A camera cradle tilts ±32° between hard stops, and two slotted optical switches must report when it nears either end. Design the piece on its shaft that interrupts their light. The robot needs one, and we build one robot a year for indoor use.

Take the inner face of the bearing plate as datum.
- The shaft is 8 mm thick, plain, and stands 13 mm out of that face. It can shift 0.1 mm endwise each way, 0.2 mm in all.
- The switches sit 37.5° to each side of the piece's middle position. Their slots open toward the shaft, from 25 to 35 mm radius, and span 6.5 to 11.5 mm from the face. Take the beam at 30 mm radius.
- Each beam must be cut at 25 to 30° of tilt and stay cut up to the stop.

The angle has to be set at assembly. There is no load but its own weight.

To set the angle freely, I clamp the piece on the plain shaft with one M3 set screw. A hub of 16 mm round the 8.02 mm bore has a 4 mm wall, just enough to bury a 4 mm long screw.

The vane is 2 mm thick and reaches 33 mm radius, 2 mm short of the slots' bottom. At 30 mm radius it covers about 10° to each side, so a beam is cut at 37.5 − 10 = 27.5° of tilt. At the 32° stop the vane's middle is still 5.5° short of the switch, well inside its width.

Hub and vane are milled in one piece from 6061 bar and anodised black, which keeps stray reflections down.

The vane lies 8.25 to 10.25 mm from the hub's end, so the axial setting matters. With the hub 1 mm off the bearing plate, only 0.25 mm is left to the slot's far side. At 0.5 mm off, it is 0.75 mm.

CAD program (CadQuery, mm):

```python
"""Tilt flag. A vane that reaches one sensor at each end of the tilt range.

z = 0 is the hub's end that faces the bearing plate, not the plate's face; z runs away from the plate.
"""

import math
import cadquery as cq


def sin(degrees):
    return math.sin(math.radians(degrees))


def cos(degrees):
    return math.cos(math.radians(degrees))


def polar(r, degrees):
    return r * cos(degrees), r * sin(degrees)


cheek_x = 59
journal_d = 8
flag_r = 30
flag_x = 49
tilt_sensor_angles = (20, 95)

middle = sum(tilt_sensor_angles) / 2
vane = cheek_x - 1 - flag_x - 0.25

blade = (
    cq.Workplane("XY", origin=(0, 0, vane - 0.5))
    .polyline([(0, -7), polar(flag_r + 3, -9), polar(flag_r + 3, 9), (0, 7)])
    .close()
    .extrude(2)
    .edges("|Z and >X")
    .fillet(1)
    .rotate((0, 0, 0), (0, 0, 1), middle)
)
cross_hole = cq.Workplane("YZ", origin=(-8, 0, 4)).circle(3 / 2).extrude(8)

result = (
    cq.Workplane("XY")
    .circle(16 / 2)
    .extrude(vane + 1.5)
    .union(blade)
    .faces(">Z")
    .workplane(origin=(0, 0, 0))
    .hole(journal_d + 0.02)
    .cut(cross_hole)
)
```
